In a servo's gear train this pinion passes the drive from the first wheel to the second. Datum: the first wheel's upper face, z up, mm.
- First wheel: 1.0 thick, below z 0, with a hole toothed like the pinion, 5.0 across the tips. The two must never slip.
- Second wheel: 41 teeth, module 0.3, 20 degrees, profile shift -0.65, at z 0.5 to 1.9, centres 8.4. The ratio is 41:15.
- It runs free on a ground 2.47 pin that belongs to another gear and turns the same way, more slowly.
- That gear's end face rests on this pinion at z 2.4; its teeth, 5.5 across, must not touch the pinion's. The pin's root radius at that face is 0.4.
- Torque 87 mN m at stall; up to about 4,600 rpm unloaded.
- Greased at assembly. 10,000 a year.

The ratio sets 15 teeth, and the wheel's shift of -0.65 asks for +0.65 here. That shift also lifts the root to 4.14 mm. Over the 2.52 bore it leaves a rim of 0.81 mm, 1.2 times the tooth depth, so the pinion can run on the pin without a bush.

It is turned and reamed in one chucking, hobbed, and case-hardened, in 16MnCr5. The tooth force is only 0.087 / 0.00225 = 39 N, but the small teeth and the bore both need a hard surface.

The teeth run on below the shoulder as a stub, turned down to 5.02 mm and pressed into the wheel's toothed hole. Torque passes through the flanks and not through friction alone.

Above the full teeth, 1.9 long, a plain hub 3.6 across rises 0.5 further. It carries the other gear's end face and keeps the two sets of teeth apart. A countersink leads the pin in and clears its root radius, which reaches 2.47 + 2 x 0.4 = 3.27 mm across. A plain 0.3 lead-in would be only 3.12 mm across, and the hub's edge would meet the radius about 0.01 mm before the end face. The countersink is therefore 3.35 mm across: the bore's play of 0.05 mm brings the need to 3.32 mm. A flat ring (3.6 - 3.35) / 2 = 0.125 mm wide is left for the end face.

CAD program (build123d, mm):

```python
"""First pinion."""

import math
from collections import namedtuple
from build123d import *

Mesh = namedtuple("Mesh", "pinion wheel module shift backlash")
MESH_2 = Mesh(15, 41, 0.3, 0.65, 0.05)  # the shift leaves a rim of 1.2 tooth depths round the pinion's bore
PRESSURE_ANGLE = 20
GEAR_BORE_D = 2.52  # the first gear runs on the third pinion's pin; hardening and pressing take 0.01 of its play
PRESS = 0.02  # interference on the diameter
WHEEL_1_W = 1
PINION_1_L = 1.9
STUB_1_D = 5
STUB_CHAMFER = 0.15
WHEEL_GAP = 0.5  # the hub's height, which keeps the two sets of teeth this far apart
HUB_D = 3.6  # on the first pinion, under the third
HUB_SINK_D = 3.35  # clears the pin's root radius, which reaches 3.27 across
ON_BASE = (Align.CENTER, Align.CENTER, Align.MIN)


def level(z):
    return Plane.XY.offset(z)


def polar(r, angle):
    return r * math.cos(angle), r * math.sin(angle)


Gear = namedtuple("Gear", "teeth module shift backlash")


def pinion_of(mesh):
    return Gear(mesh.pinion, mesh.module, mesh.shift, 0)


def tip_d(gear):
    return gear.module * (gear.teeth + 2 + 2 * gear.shift)


def root_d(gear):
    return gear.module * (gear.teeth - 2.5 + 2 * gear.shift)


def half_tooth(r, gear):
    """Half the angle that an involute tooth spans at radius r."""
    pressure = math.radians(PRESSURE_ANGLE)
    roll = math.acos(min(gear.module * gear.teeth / 2 * math.cos(pressure) / r, 1))
    thickness = math.pi / 2 + 2 * gear.shift * math.tan(pressure) - gear.backlash / gear.module
    return thickness / gear.teeth + (math.tan(pressure) - pressure) - (math.tan(roll) - roll)


def gear_outline(gear):
    """Spur teeth, the first one along +x."""
    root, tip, pitch = root_d(gear) / 2, tip_d(gear) / 2, 2 * math.pi / gear.teeth
    flank = [(r, half_tooth(r, gear)) for r in (root, (root + tip) / 2, tip)]
    with BuildSketch() as outline:
        with BuildLine():
            for at in (k * pitch for k in range(gear.teeth)):
                rising = [polar(r, at - half) for r, half in flank]
                falling = [polar(r, at + half) for r, half in reversed(flank)]
                ThreePointArc(rising)
                ThreePointArc(rising[-1], polar(tip, at), falling[0])
                ThreePointArc(falling)
                ThreePointArc(falling[-1], polar(root, at + pitch / 2), polar(root, at + pitch - flank[0][1]))
        make_face()
    return outline.sketch


def pinion(mesh, length, stub_d, stub_l):
    """The shoulder lies at z = 0: full teeth above it, stub teeth below."""
    with BuildPart() as gear:
        with Locations((0, 0, -stub_l)):
            Cylinder((stub_d + PRESS) / 2, stub_l, align=ON_BASE)
        chamfer(gear.edges().group_by(Axis.Z)[0], STUB_CHAMFER)
        Cylinder(tip_d(pinion_of(mesh)), length, align=ON_BASE)
        with BuildSketch(level(-stub_l)):
            add(gear_outline(pinion_of(mesh)))
        extrude(amount=stub_l + length, mode=Mode.INTERSECT)
    return gear.part


with BuildPart() as gear:
    add(pinion(MESH_2, PINION_1_L, STUB_1_D, WHEEL_1_W))
    Cylinder(HUB_D / 2, PINION_1_L + WHEEL_GAP, align=ON_BASE)
    with Locations((0, 0, PINION_1_L + WHEEL_GAP)):
        CounterSinkHole(GEAR_BORE_D / 2, HUB_SINK_D / 2, counter_sink_angle=90)

result = gear.part
```
